Design the upright that supports the front cover and scanner on one side of a factory transport robot, 1,000 a year. Positions are y forward from the wheel axle and z from the ground. It stands on the floor plate at z 31.4 and joins a cross plate whose front face is at y 360; the body's skirt limits it at y 555.

A cover bar with ends 26 mm wide and 12.7 mm thick crosses at y 398, with its underside at z 173.8. It brings 1 kN down from a person's foot, or 1.2 kN up when the robot is hoisted. The hoisting eyes sit in the bar 56 mm outboard of the upright's middle, and a foot may stand there too. Between the two uprights, 289 mm apart, the bar is 32 mm wide. A small plate for the scanner's bracket, 6.35 mm thick, lies at z 119, centred on y 497. For service, the lift motor must pass over the cross plate above z 90, as far forward as y 375.

The loads run mainly up and down in the plate's own plane, and the bar takes most of the sideways bending from its overhang, so a flat plate does the job. It is laser cut from 4.76 mm S355 and welded to floor and cross plate.

The body of the web reaches z 119 at the scanner plate. From it a post 42 mm wide rises to the cover bar. The post ends in a fork: a seat 26.2 mm wide at z 173.8 with horns 4 mm high. The bar drops in and is located fore and aft before it is welded, and that weld carries the hoisting pull. In plain compression, 1 kN on 26 × 4.76 mm is only 8 MPa. The overhang counts for more: 1.2 kN × 56 mm is 67 N m. Bar and post share it by stiffness, 2 × 5,460 / 289 = 38 mm³ against 4 × 377 / 55 = 27 mm³, so the post takes at most 42%, or 28 N m. On its 42 × 4.76² / 6 = 159 mm³ that is about 180 MPa, half the yield of S355.

The rear top corner is cut away above z 90 up to y 377, level with the post's back, so the lift motor can come out without touching the frame. Two tabs fit the floor, and a third, 4 mm high at y 497, locates the scanner plate.

CAD program (build123d, mm):

```python
"""Nose web, drawn flat: x is forward from the wheel axle (the brief's y), y is up from the ground (the brief's z), and z is the plate's thickness."""

from build123d import *

SKIN_T = 1.52
RIB_T = 4.76
PLATE_T = 7.94
HEAVY_T = 12.7
FRONT_TOP = 188
TOP_SCREW = (200, 398)  # the cover bar's M12 thread, out from the robot's middle and forward from the axle; it takes an eye bolt (DIN 580) to hoist or tow by
GROUND_GAP = 25
FLOOR_T, FLOOR_SUNK = RIB_T, 1.6  # the skirt's edge stands proud of the floor for the weld
FLOOR_Z = GROUND_GAP + FLOOR_SUNK + FLOOR_T
CASTOR_H = 119
TAB_L, TAB_H, TAB_PLAY = 20, 4, 0.2  # each upright plate stands with its tabs in slots of the floor
CROSS_Y = 355
FRONT_RIB_TOP = 90
WEB_Y = CROSS_Y + RIB_T
WEB_END_Y = 545
ROOF_END_W = 26
ROOF_POST_W = 42
UPRIGHTS = {"Side rib": (PLATE_T, (-260, 190, 320)), "Bulkhead": (RIB_T, (-265, 0, 265)), "Front rib": (RIB_T, (-100, 100)), "Cross rib": (RIB_T, (-100, 100)),
            "Keel": (PLATE_T, (-30, 235)), "Castor web": (RIB_T, (385, 505)), "Nose web": (RIB_T, (385, 505)), "Hinge cheek": (PLATE_T, (-20, 20)),
            "Isolator panel": (RIB_T, (-18, 18)), "Post web": (RIB_T, (0,))}
SCANNER_BRACKET_Y = (466, 528)


def slab(length, width, z0, z1, radius=0, at=(0, 0), mode=Mode.ADD, taper=0):
    with BuildSketch(Plane.XY.offset(z0), mode=Mode.PRIVATE) as outline:
        with Locations(at):
            RectangleRounded(length, width, radius) if radius else Rectangle(length, width)
    extrude(outline.sketch, amount=z1 - z0, taper=taper, mode=mode)


def profile(points, radius=0, plane=Plane.XY):
    """A sketch through corner points, anticlockwise, with its corners rounded."""
    with BuildSketch(plane, mode=Mode.PRIVATE) as outline:
        Polygon(*points, align=None)
        if radius:
            fillet(outline.vertices(), radius)
    return outline.sketch


def upright(name, outline):
    """A plate of the frame with its tabs."""
    thickness, tabs = UPRIGHTS[name]
    extrude(profile(outline), amount=thickness, dir=(0, 0, 1))
    for u in tabs:
        slab(TAB_L, 2 * TAB_H, 0, thickness, 1, at=(u, FLOOR_Z))


def end_web(name, shell_top):
    """A web with a forked post for the cover bar."""
    seat = shell_top - SKIN_T - HEAVY_T
    upright(name, [(WEB_Y, FLOOR_Z), (WEB_END_Y, FLOOR_Z), (WEB_END_Y - 15, CASTOR_H), (WEB_Y, CASTOR_H)])
    slab(ROOF_POST_W, seat + TAB_H - CASTOR_H, 0, RIB_T, at=(TOP_SCREW[1], (seat + TAB_H + CASTOR_H) / 2))
    slab(ROOF_END_W + TAB_PLAY, 2 * TAB_H, 0, RIB_T, at=(TOP_SCREW[1], seat + TAB_H), mode=Mode.SUBTRACT)


with BuildPart() as web:
    end_web("Nose web", FRONT_TOP)
    slab(2 * (TOP_SCREW[1] - WEB_Y) - ROOF_POST_W, 2 * (CASTOR_H - FRONT_RIB_TOP), 0, RIB_T, at=(WEB_Y, CASTOR_H), mode=Mode.SUBTRACT)  # the lift motor's way out
    slab(TAB_L, 2 * TAB_H, 0, RIB_T, 1, at=(sum(SCANNER_BRACKET_Y) / 2, CASTOR_H))

result = web.part
```
